This is the floor of a welded, oil-tight gear case, and the face by which the case stands on a machine's deck.

Datum: the upright shaft's axis, with x to the sides and y to the back.
- The case's front wall stands from y −47 to −35 and is 236 mm wide.
- A 4 mm wall runs back from it at x ±118 to y 46, then slants in to x ±70 at y 96 and closes there.
- Two posts of 6 × 35 mm stand with their outer faces at x ±121, from y −106 to −71.
- M10 bolts rise through the deck at x ±102, at y −85 and 83, with Ø20 washers.
- Belts pull sideways with 800 N, 118 mm above the deck.
- Inside are 3 litres of gear oil.

Make 1,000 a year.

The plate has to close the case's bottom, carry the posts and reach four bolts that stay outside the oil. One laser-cut piece of S235 does all three, and it welds to the walls without trouble.

It measures 242 × 206 mm. In front and at the sides it ends flush with the posts. Beside and behind the case's wall it leaves a ledge of at least 3 mm, on which the oil-tight fillet weld lies. There is no opening in the floor; the four Ø11 holes all lie outside the walls, so no bolt needs a seal.

Strength does not set the thickness. The belts try to tip the case with 800 × 118 = 94 N m, and the two far bolts, 223 mm from the tipping edge, hold only 0.21 kN each. I choose 8 mm so that the floor stays flat while long welds are laid on one side of it. The corners are rounded to R2.

The model, in build123d:

```python
"""Stand foot."""

from build123d import *

STAND_W = 242
STAND_T = 8
STAND_FRONT = 106
STAND_BACK = 100
STAND_BOLTS = [(x, y) for y in (-85, 83) for x in (-102, 102)]


def outline(*corners, on=Plane.XZ):
    """A closed sketch through corners (u, v) or (u, v, radius)."""
    points = [c[:2] for c in corners]
    area = sum(a[0] * b[1] - a[1] * b[0] for a, b in zip(points, points[1:] + points[:1]))
    with BuildSketch(on) as sketch:
        Polygon(*(points if area > 0 else points[::-1]), align=None)
        for u, v, *radius in corners:
            if radius:
                fillet(sketch.vertices().sort_by_distance((u, v, 0))[0], radius[0])
    return sketch.sketch


def panel(u0, u1, v0, v1, radius=0, on=Plane.XY):
    """A rectangle by its sides, with round corners."""
    return outline(*[(u, v, radius) if radius else (u, v) for u, v in ((u0, v0), (u1, v0), (u1, v1), (u0, v1))], on=on)


with BuildPart() as part:
    extrude(panel(-STAND_W / 2, STAND_W / 2, -STAND_FRONT, STAND_BACK, 2), STAND_T)
    with Locations(*STAND_BOLTS):
        Hole(11 / 2)

result = part.part
```
